- Role: the hinge shaft of a robot wrist. It takes torque from a gearbox and passes it to a block that carries the hand.
- Datum: the hinge's middle plane. Distances run along the axis.
- Gearbox: a 20 mm shaft enters from the minus side and ends at 0. Its key is 6 mm wide, stands 2.5 mm proud and lies from -34 to -2.
- Bearings: two, 35 mm bore and 7 mm wide, with inner faces at -30 and +30. Fixed fork faces also lie at -30 and +30.
- Block: 38 mm bore, from -27 to +27, with an 8 mm cross pin at +12. The shaft is pushed in from the plus side and must stop with the pin holes in line.
- Torque: 75 N m in work, 160 N m at peak, over a 90 degree swing.
- Two a year.

A hollow shaft fits here, since the gearbox's shaft has to end inside it. It is turned from C45, and its bearing seats are ground on an arbor in the keyed bore so that they run true with it.

The body is 37.97 mm across, an easy fit in the block, and its ends at ±30 mm form the bearings' shoulders. The seats are ground to 35.01 mm for a light press. A 42 mm collar, 2 mm thick, starts at +27 mm. It stops the block with the pin holes level, and clears the fork by 1 mm.

The 20 mm bore has its keyway over 38 mm. Beyond that it opens to 27 mm, wider than the groove, so the broach runs out freely. At the pin the wall is 5.5 mm. The peak torque gives 160 N m / 32.5 mm = 4.9 kN on each side, or 112 MPa on the hole's wall.

CAD program (CadQuery, mm):

```python
"""Tilt shaft."""

import cadquery as cq

CELL = 30
POST = 2 * CELL
LEAD_IN = 0.5
KEYS = {14: (5, 2, 2.3), 19: (6, 2.5, 2.8), 20: (6, 2.5, 2.8), 25: (8, 3, 3.3)}  # DIN 6885: width, key above the shaft, groove in the hub
TRAVEL_GEAR = dict(side=80, pilot=60, circle=70, screw=6, shaft=20, out=40, key=25, motor=115)
TILT_GEAR = dict(TRAVEL_GEAR, key=32, axis=48, seal=44)
BEARING_D = 35
BEARING_W = 7
BEARING_SEAT = BEARING_D + 0.01
TILT_SHAFT_D, TILT_KEYED, TILT_RELIEF, TILT_PIN, TILT_PIN_Y, TILT_COLLAR = 38, 38, 27, 8, 12, (42, 2)
BLOCK_W = POST - 6


def keyway(d, length):
    """The groove in a hub, toward +x from z = 0 up."""
    width, _, groove = KEYS[d]
    return cq.Workplane("XY").box(d / 2 + groove, width, length, centered=(False, True, False))


TILT_SHAFT_L, TILT_SHAFT_PLAY = POST + 2 * BEARING_W, 0.03

bore = TILT_GEAR["shaft"]
seats = (
    cq.Workplane("XY")
    .circle(BEARING_SEAT / 2)
    .extrude(TILT_SHAFT_L / 2, both=True)
    .faces("<Z or >Z")
    .edges()
    .chamfer(LEAD_IN)
)
# the block stops on this collar, with the pin holes level
collar = cq.Workplane("XY", origin=(0, 0, BLOCK_W / 2)).circle(TILT_COLLAR[0] / 2).extrude(TILT_COLLAR[1])
pin = cq.Workplane("XZ", origin=(0, 0, TILT_PIN_Y)).circle(TILT_PIN / 2).extrude(TILT_COLLAR[0], both=True)

shaft = (
    cq.Workplane("XY")
    .circle((TILT_SHAFT_D - TILT_SHAFT_PLAY) / 2)
    .extrude(POST / 2, both=True)
    .union(seats)
    .union(collar)
    .faces(">Z")
    .workplane(origin=(0, 0, 0))
    .cboreHole(bore, TILT_RELIEF, TILT_SHAFT_L - TILT_KEYED)
    .faces("<Z")
    .edges(cq.selectors.RadiusNthSelector(0))
    .chamfer(LEAD_IN)
    .cut(keyway(bore, TILT_KEYED).translate((0, 0, -TILT_SHAFT_L / 2)))
    .cut(pin)
)

result = shaft
```
